Fingers must be kept from the fan and brake at the rear of a hoist motor by a guard that also leads the fan's air from behind, past the brake, into the fins of the motor frame; openings in it may be 8 mm wide at most, and 2,000 guards are needed a year. It sits on four lugs at 90°, turned to 193.7 mm across, each with a radial M4 thread. From the plane of these threads rearward, the brake is 161 mm across and ends at 90.4 mm, and the fan is 170 mm across and turns between 115 and 153 mm; forward, the frame's end face stands at 11 mm, with fins 192 mm across on a 160 mm barrel. The guard comes off rearward for brake service with the fan in place, may reach 122 mm from the shaft's axis and 270 mm rearward, and lives outdoors under a roof.

One deep-drawn shell of 1 mm DC01 does both jobs without a seam, and paint protects it outdoors. It is 196 mm across and 195 mm long.

The straight wall, 194 mm inside, clears the fan by 12 mm and the brake by 16 mm, so the shell pulls off over both. Its rim stops 2 mm short of the frame, and the wall lies only 1 mm outside the fin tips, so the air enters between the fins.

The blank is about 420 mm across, 2.1 times the shell's diameter. That is too much for one draw, so there are two, and the bends have 8 mm radii to let the sheet flow.

The grille has 156 holes of 6 mm at 8.3 mm pitch and one of 8 mm in the centre. All lie on the flat end and are pierced after drawing, which would otherwise stretch them. The 0.3 mm play on the lugs leaves room for paint, and 5 mm holes let the M4 screws find their threads.

CAD program (CadQuery, mm):

```python
"""Cowl. z = 0 is the outside of its flat end, and z runs forward to the rim; the plane of the lugs' threads is at z = 186."""

import math
import cadquery as cq

COWL, COWL_SHEET, COWL_END, COWL_LENGTH, COWL_FLAT, COWL_CONE, COWL_BEND = 196, 1, -453, 195, 138, 31, 8
COWL_HOLE = 5
COWL_SCREW_Z = -267
GRILLE_PITCH, GRILLE_HOLE, GRILLE_CENTRE = 8.3, 6, 8


def polar(radius, angle):
    return radius * math.cos(math.radians(angle)), radius * math.sin(math.radians(angle))


COWL_SCREWS = [cq.Plane(origin=(*polar(COWL / 2, a), COWL_SCREW_Z - COWL_END), normal=(*polar(1, a), 0))
               for a in range(45, 360, 90)]
GRILLE = [(cq.Vector(polar(i * GRILLE_PITCH, a)) + cq.Vector(polar(j * GRILLE_PITCH, a + 60))).toTuple()
          for a in range(15, 360, 60) for i in range(1, 7) for j in range(1, 7) if i + j <= 8]


def cowl_form(inset, length=COWL_LENGTH):
    """The cowl as a solid: its outside, or its inside with the sheet as inset."""
    slope, r, bend = math.atan2(COWL_CONE, (COWL - COWL_FLAT) / 2), COWL / 2 - inset, COWL_BEND - inset
    flat, cone = COWL_FLAT / 2 - inset * math.tan(slope / 2), COWL_CONE + inset * math.tan(math.pi / 4 - slope / 2)
    return (
        cq.Workplane("XZ")
        .polyline([(0, inset), (flat, inset), (r, cone), (r, length), (0, length)])
        .close()
        .revolve(360, (0, 0, 0), (0, 1, 0))
        .edges("%CIRCLE and (not >Z)")
        .fillet(bend)
    )


cowl = (
    cowl_form(0)
    .cut(cowl_form(COWL_SHEET, COWL_LENGTH + 10))
    .cut(cq.Workplane("XY").circle(GRILLE_CENTRE / 2).extrude(2 * COWL_SHEET))
    .cut(cq.Workplane("XY").pushPoints(GRILLE).circle(GRILLE_HOLE / 2).extrude(2 * COWL_SHEET))
)
for screw in COWL_SCREWS:
    cowl = cowl.cut(cq.Workplane(screw).circle(COWL_HOLE / 2).extrude(-2 * COWL_SHEET))

result = cowl
```
